This coupling joins a servo's output shaft to the bracket of a robot's next link. Heights count from the shaft's end face.
- Shaft: 25 straight-flanked spline teeth, 5.9 mm over tips and 5.4 at roots, from −4.0 to 0. Below them a 6.0 mm journal. M2 thread in its end, for a 6 mm screw with a 4.0 mm head.
- Servo cover: top face at −3.7, with an 8.1 mm hole round the shaft and a bearing under it at −4.5. A raised pad, up to −2.2, starts 6.9 mm from the shaft's axis.
- Bracket: rests at 0.15, centres on a 7.5 mm pilot, and is held by two 2 mm tapping screws 12 mm apart.
- Loads: 0.64 N m either way; 13 N in any direction at a bracket screw.
- No play on the spline. Customers change it themselves.
- Indoors; 20,000 a year.

The spline decides the process: an injection moulding over a splined core pin gets all 25 teeth at once. Glass-filled nylon is enough. At 0.64 N m the flanks carry 226 N on about 20 mm², or 11 MPa.

The socket is 4.0 mm deep, so the horn seats on the shaft's end and not on anything below. A funnel at its mouth finds the teeth. In a socket of the shaft's own size, a moulding that comes out 0.02 mm wide has play, which the brief rules out. So the socket is 0.03 mm smaller across than the shaft's spline, and the mouldings are held between 0.01 and 0.05 mm smaller. The horn's screw draws it on. At 0.05 mm the hub stretches by 0.05 / 5.9 = 0.8%, and glass-filled nylon breaks at about 3%. The hub is 7.6 mm across and turns in the cover's hole with 0.25 mm a side, of which the stretch takes 0.02 at most.

Two arms, 15.8 mm over all, 4.0 wide and 1.35 thick, reach the bracket's screws, which bite in 1.6 mm holes. With 13 N on a hole, the arm's root 2.1 mm away sees 13 × 2.1 / 1.215 = 22 MPa. The torque puts 640 / 12 = 53 N sideways on each hole, and 53 × 2.1 / 3.6 = 31 MPa on the root. Together that is 53 MPa, and damp glass-filled nylon breaks at about 100. The arms' corners at the hub are rounded to 1.0 mm.

A 7.8 mm collar sets the bracket's height, and the 7.5 mm pilot above it centres it. The arms rise to the collar's top, so that the bracket lies on them too. Arms 1.2 mm thick, with their tops 0.15 mm under the bracket, are bent by its screws when these are tightened: at only 50 N a screw, the root sees 50 × 2.1 / 0.96 = 109 MPa, and can break. The pilot's top takes the screw head and leaves 4.9 mm of thread in the shaft.

The model, in CadQuery:

```python
"""Horn. Two arms on a splined hub; the shaft's end face, the brief's zero, is at z = 25.7."""

import math
import cadquery as cq

PLAY = 0.1  # a side, in mouldings
LEAD_IN = 0.3
BREAK = 0.1
HORN_SCREW = (2.0, 6.0, 4.0, 1.35)
SHAFT_TOP = 25.7
SPLINE_D, SPLINE_ROOT_D, SPLINE_TEETH = 5.9, 5.4, 25
SPLINE_L = 4.0  # as long as the horn's socket is deep: the horn seats on the shaft's end, clear of the journal
SPLINE_LAND = 0.25  # of the pitch, at tip and root
SPLINE_TIGHT = 0.03  # the horn's socket is this much smaller across than the shaft's spline
HORN_L, ARM_T, ARM_TOP = 15.8, 1.35, 25.85  # the bracket lies on the arms and the collar between them
HUB_D, COLLAR_D, PILOT_HUB_D, HORN_TOP, HORN_EDGE_R = 7.6, 7.8, 7.5, 26.8, 0.4
HORN_Z, FUNNEL_L = SHAFT_TOP - SPLINE_L, 0.7
ARM_W, ARM_ROOT_R, HORN_HOLE_D, HORN_HOLE_PITCH = 4.0, 1.0, 1.6, 12.0


def level(z):
    return cq.Workplane("XY", origin=(0, 0, z))


def polar(r, degrees):
    return r * math.cos(math.radians(degrees)), r * math.sin(math.radians(degrees))


def spline_teeth(z, tight=0.0):
    """Straight-flanked serration; tight comes off its diameters."""
    step, tip_r, root_r = 360 / SPLINE_TEETH, (SPLINE_D - tight) / 2, (SPLINE_ROOT_D - tight) / 2
    tooth = ((root_r, (SPLINE_LAND - 1) / 2), (tip_r, -SPLINE_LAND / 2), (tip_r, SPLINE_LAND / 2), (root_r, (1 - SPLINE_LAND) / 2))
    points = [polar(r, (k + part) * step) for k in range(SPLINE_TEETH) for r, part in tooth]
    return level(z).polyline(points).close()


arm_z = ARM_TOP - ARM_T
horn = (
    level(arm_z)
    .slot2D(HORN_L, ARM_W)
    .extrude(ARM_T)
    .union(level(arm_z).circle(COLLAR_D / 2).extrude(ARM_T))
    .edges("|Z")
    .filter(lambda e: abs(e.Center().y) > 1 and abs(e.Center().x) < COLLAR_D / 2)
    .fillet(ARM_ROOT_R)
)
horn = horn.cut(level(arm_z).rarray(HORN_HOLE_PITCH, 1, 2, 1).circle(HORN_HOLE_D / 2).extrude(ARM_T))
for d, z0, z1 in ((HUB_D, HORN_Z, arm_z), (PILOT_HUB_D, ARM_TOP, HORN_TOP)):
    horn = horn.union(level(z0).circle(d / 2).extrude(z1 - z0))
horn = horn.faces(">Z").edges().fillet(HORN_EDGE_R)

# socket for Futaba's 25-tooth spline, a press fit, with a funnel that runs into its teeth
funnel = cq.Solid.makeCone(SPLINE_D / 2 + LEAD_IN, SPLINE_ROOT_D / 2 - BREAK, FUNNEL_L, pnt=cq.Vector(0, 0, HORN_Z))
horn = (
    horn.cut(spline_teeth(HORN_Z, SPLINE_TIGHT).extrude(SHAFT_TOP - HORN_Z))
    .cut(cq.Workplane(obj=funnel))
    .cut(level(SHAFT_TOP).circle(HORN_SCREW[0] / 2 + PLAY).extrude(HORN_TOP - SHAFT_TOP))
)

result = horn
```
